Design the hollow push rod of a small electric slide, for 3,000 slides a year. It carries 250 N, 375 N at peak and up to 1.4 kN when the slide hits its end stop.

Take the shoulder of the front plug as datum. The plug enters the rod with a spigot 22.25 mm across and 10 mm long, and is bonded. At 179.5 mm lies the floor of the nut carrier's socket, threaded M25x1 and 8 mm deep, its last 2 mm relieved.

Outside, the rod slides through a plastic bush of 25.1 mm bore and a soft wiper of 24.5 mm. Inside, a plastic bush of 21.7 mm on the tip of a turning 12 mm screw runs along it for the whole 150 mm stroke. Both rub in indoor air, with little grease.

Both surfaces of the tube are running surfaces, and the outer one is exposed, so I choose drawn 304 stainless tube. It is turned at the ends and ground outside for bush and wiper.

It is 25 outside and 22 inside, 179.5 long, and butts against the socket's floor. The bore gives the inner bush 0.3 mm of play.

The front is opened to 22.3 over 11 mm. That leaves a thin film for the bond and 1 mm beyond the spigot.

The rear end stays at 25 for the M25x1 thread, with a 0.5 chamfer to start it. The thread's root, about 23.8, is the weakest section: 64 mm² of steel, so 1.4 kN gives 22 MPa.

CAD program (CadQuery, mm):

```python
"""Rod."""

import cadquery as cq

STROKE = 150
YOKE_T = 12
KEY_POCKET_DEEP = 1.5
HOUSING_X = 24
BUSH_L = 9
ROD_D = 25
ROD_BORE = 22
PLUG_HEAD = 7
PLUG_SEAT_D, PLUG_SEAT_L = 22.3, 11  # the plug is bonded in
BUFFER_T = 6
SOCKET_L = 8
CARRIER_X = HOUSING_X + BUSH_L + STROKE + BUFFER_T
ROD_PLUG_X = YOKE_T - KEY_POCKET_DEEP
ROD_X = ROD_PLUG_X + PLUG_HEAD
ROD_L = CARRIER_X + SOCKET_L - ROD_X

r, bore, seat = ROD_D / 2, ROD_BORE / 2, PLUG_SEAT_D / 2
rod = (
    cq.Workplane("XY")
    .polyline([(0, seat + 0.3), (0, r), (ROD_L - 0.5, r), (ROD_L, r - 0.5), (ROD_L, bore + 0.3), (ROD_L - 0.3, bore),
               (PLUG_SEAT_L + 0.3, bore), (PLUG_SEAT_L, seat), (0.3, seat)])
    .close()
    .revolve(360, (0, 0, 0), (1, 0, 0))
)

result = rod
```
